- Covers five infrared sensors behind a robot vacuum's moving bumper. It must pass their light, hide them and take knocks from furniture.
- Datum: the robot's upright axis; heights from the floor.
- The bumper's outer face has a radius of 160 mm at height 19.2 and leans in by 0.6°. Its wall is 3 mm thick.
- A rebate 2 mm deep runs 65° to each side of straight ahead, from height 49.9 to 65.1 at the outer face. The opening inside it is 1.6 mm smaller all round. The upper and lower edges of both close in by 0.05 mm per mm of depth.
- Upright ribs, 3.2 mm wide at the opening's lower edge and 3.4 mm at its upper, cross the opening 15, 50 and 104 mm to each side of the centreline.
- The sensors' hoods end at a radius of 151.4 mm and stay still, while the bumper moves back by 3.5 mm.
- The outside must be smooth. 100,000 a year.

Dark polycarbonate lets infrared through, looks black and survives knocks that would crack acrylic. One moulding spans all five sensors, so no joint shows between them.

A skin 2 mm thick fills the rebate and lies flush with the bumper, following its radius and lean. It has 0.2 mm of room above and below and is welded in round its rim, with no clips in front of a sensor.

Between the ribs only the skin would face a table leg. So seven thick panes stand on its back and fill the openings, 4.2 mm deep in all. They stop 0.2 mm short of the opening's upper and lower edges and 0.4 to 0.5 mm short of each rib. A knock that shifts the skin is then taken by the bumper's own wall.

Deeper panes would meet the hoods: these end at a radius of 155.3 mm, which leaves 0.4 mm when the bumper is fully back.

The gate is on the upper edge and must be cut flush, for the rebate has little room.

The part in CadQuery (millimetres):

```python
"""Bumper window. Its rim is welded into the rebate; thick panes fill the openings between the ribs, and take the knocks."""

from math import cos, degrees, radians, sin, tan
import cadquery as cq


def polar(length, angle, start=(0, 0)):
    return start[0] + length * cos(radians(angle)), start[1] + length * sin(radians(angle))


def ahead(radius, angle):
    """The point at that radius, so many degrees to the right of straight ahead."""
    return polar(radius, angle - 90)


FINE_DRAFT = 0.6
RADIUS = 160
BUMPER_WALL = 3
BUMPER_FOOT = 19.2
WINDOW_ANGLE = 65
WINDOW_Z = (50, 65)
WINDOW_T = 2
MULLIONS = (15, 50, 104)


def turned(*profile):
    """The profile (radius, z) revolved about an upright axis."""
    return cq.Workplane("XZ").polyline(profile).close().revolve(360, (0, 0), (0, 1))


def sector(start, end):
    """All that lies between two angles from straight ahead."""
    return cq.Workplane("XY").workplane(offset=40).polyline([(0, 0), ahead(400, start), ahead(400, end)]).close().extrude(30)


def bumper_r(z):
    return RADIUS - (z - BUMPER_FOOT) * tan(radians(FINE_DRAFT))


def window_band(inset, outer, inner):
    """The part of the bumper's wall, between two depths, that its window takes."""
    low, high = WINDOW_Z[0] + inset, WINDOW_Z[1] - inset
    lean, angle = 0.05 * (inner - outer), WINDOW_ANGLE - degrees(inset / RADIUS)
    ring = turned(
        (bumper_r(low) - outer, low),
        (bumper_r(high) - outer, high),
        (bumper_r(high) - inner, high - lean),
        (bumper_r(low) - inner, low + lean),
    )
    return ring.intersect(sector(-angle, angle))


def mullions(width, places=MULLIONS):
    return (
        cq.Workplane("XY")
        .workplane(offset=WINDOW_Z[0])
        .pushPoints([(side * x, -135) for x in places for side in (1, -1)])
        .rect(width, 70)
        .extrude(WINDOW_Z[1] - WINDOW_Z[0])
    )


window = (
    window_band(1.75, 1, BUMPER_WALL + 1.2)
    .cut(mullions(4.2))
    .union(window_band(0.1, 0, WINDOW_T))
)

result = window
```
